- Upper part of a drone's slide-in battery case; it covers two pouch cells and a charging board for good.
- Datum: drone axes, z up from the floor, y toward the tail; mm.
- Tray below: outline 32 x 79 (x ±16, y -14 to 65), corner radius 1.6, rim at z 35. A tongue on the rim, 0.5 wide and 0.5 high, stands 0.5 inside the outline.
- Cells: top at z 36.6, with a thermistor 0.5 thick on the upper one; they may swell by 1.4.
- Charging board: top at z 33.4, centred at y -5.8; it must not lift when plugs are pushed in.
- Sockets on the board: a 10 x 4.5 one at the front end, a 7.5 x 2.8 USB one at x +16, y -7.4, and a charge lamp at y -1.
- The drone's battery bay: 32.5 wide, roof z 39.75.
- 100,000 a year; charging at 0 to 45 °C.

The bay's roof at 39.75 and the swelling cells at 38 leave little between them, so the lid's top is a 1 mm wall from z 38.5 to 39.5. The cells get 1.9 mm, but only 1.4 mm over the thermistor, which is just their swelling with nothing to spare; the bay gets 0.25 mm. It is moulded in ABS, which welds well by ultrasound: the case never needs opening, and screws would take width from the cells.

A step inside the rim fits over the tray's tongue with 0.03 mm of play, which locates the lid while the tongue melts. If only flat faces met, nothing would melt first, so the step's roof has an energy director: a pointed ridge along the middle of the tongue, 0.3 mm high and 0.35 mm wide at its root, which melts as the lid sinks the last 0.2 mm. The step is 0.6 mm deep, 0.1 mm more than the tongue is high. The ridge's section is 0.06 mm², and the room over the tongue and in the play beside it is 0.07 mm²; in a step of 0.5 mm the melt could hold the seam open. Two posts, 2 mm at the tip, reach down to z 33.4 and hold the charging board on its supports. The openings for both sockets and the charge lamp are notches from the rim, so the mould needs no slides. The outer edge is rounded 0.8 mm, so the pack finds its way into the bay.

CAD program (FreeCAD, mm):

```python
"""Battery lid."""

import math
import FreeCAD as App
import Part
from FreeCAD import Vector

DRAFT, PIN_DRAFT = 1.0, 0.6
THIN = 1.0
PACK_X = 16
PACK_Y = (-14, 65)
PACK_Z = (21, 39.5)
PACK_SEAM = 35
PACK_R = 1.6
WELD_RIDGE, MELT_ROOM = (0.3, 0.35), 0.1  # the ridge's height and its width at the root; room for its melt over the tongue
PACK_BOARD_Y = -5.8
PACK_BOARD_Z = 32.4
USB_Y = -1.6
CHARGE_LED = (13.2, 4.8)
PACK_SOCKET, USB = (10, 4.5), (7.5, 2.8)  # blade socket and micro USB B
BOARD = 1.0


def tan(degrees):
    return math.tan(math.radians(degrees))


def outline(inset, z):
    """The case's rounded outline at height z, moved inward."""
    x0, x1 = -PACK_X + PACK_R, PACK_X - PACK_R
    y0, y1 = PACK_Y[0] + PACK_R, PACK_Y[1] - PACK_R
    arcs = [Part.makeCircle(PACK_R - inset, Vector(x, y, z), Vector(0, 0, 1), start, start + 90)
            for x, y, start in ((x0, y0, 180), (x1, y0, 270), (x1, y1, 0), (x0, y1, 90))]
    edges = []
    for arc, following in zip(arcs, arcs[1:] + arcs[:1]):
        edges += [arc, Part.makeLine(arc.Vertexes[-1].Point, following.Vertexes[0].Point)]
    return Part.Wire(edges)


def drafted(z0, z1, inset, widest, draft=DRAFT):
    """A solid from z0 to z1 that narrows toward z1. It has its size at "widest"."""
    slope = math.copysign(1, z1 - z0) * tan(draft)
    return Part.makeLoft([outline(inset + slope * (z - widest), z) for z in sorted((z0, z1))], True, True)


def prism(z0, z1, inset):
    return Part.Face(outline(inset, z0)).extrude(Vector(0, 0, z1 - z0))


def centred_box(width, length, x, y, z0, z1):
    return Part.makeBox(width, length, z1 - z0, Vector(x - width / 2, y - length / 2, z0))


def post(x, y, d, root, tip, draft=PIN_DRAFT):
    """A round boss, d across at its tip, which points down."""
    length = root - tip
    return Part.makeCone(d / 2, d / 2 + length * tan(draft), length, Vector(x, y, tip))


def eased(solid, radius, z):
    """The solid with its edges at that height rounded."""
    return solid.makeFillet(radius, [e for e in solid.Edges if abs(e.CenterOfMass.z - z) < 1e-4])


PACK_BOARD_TOP = PACK_BOARD_Z + BOARD


def pack_form(end, inset):
    """Upper half of the case, from its seam to its face at "end"; with an inset, the room inside it, from 1 past the seam."""
    half = drafted(PACK_SEAM - (1 if inset else 0), end - inset, inset, PACK_SEAM)
    return eased(half, 0.4 if inset else 0.8, end - inset)


def pack_tongue(play):
    """The step on the tray's rim that locates the lid and melts in the weld"""
    return prism(PACK_SEAM, PACK_SEAM + 0.5 + MELT_ROOM, THIN / 2 - play).cut(
        prism(PACK_SEAM - 1, PACK_SEAM + 1, THIN + play))


def weld_ridge():
    """The energy director: a ridge under the step's roof, along the middle of the tongue, 0.04 wide at its tip."""
    height, width = WELD_RIDGE
    roof, middle = PACK_SEAM + 0.5 + MELT_ROOM, 0.75 * THIN
    return drafted(roof + 0.1, roof - height, middle - width / 2, roof, draft=27).cut(
        drafted(roof - height - 0.1, roof + 0.2, middle + width / 2, roof, draft=27))


def pack_ports():
    """Openings for the blade socket, the USB socket and the charging light."""
    top = PACK_BOARD_TOP
    return [centred_box(PACK_SOCKET[0] + 0.4, 2, 0, PACK_Y[0] + 0.5, top, top + PACK_SOCKET[1] + 0.05),
            centred_box(2, USB[0] + 0.5, PACK_X - 0.5, PACK_BOARD_Y + USB_Y, top, top + USB[1] + 0.05),
            centred_box(2, 1.4, PACK_X - 0.5, PACK_BOARD_Y + CHARGE_LED[1], top, PACK_SEAM + 0.6)]


lid = pack_form(PACK_Z[1], 0)
lid = lid.cut([pack_form(PACK_Z[1], THIN), pack_tongue(0.03).cut(weld_ridge()), *pack_ports()])  # the ridge stays, except across the openings
lid = lid.fuse([post(x, PACK_BOARD_Y, 2, PACK_Z[1] - 0.5, PACK_BOARD_TOP) for x in (7.5, -7.5)])  # they hold the charging board down

result = lid.removeSplitter()
Part.show(result)
```
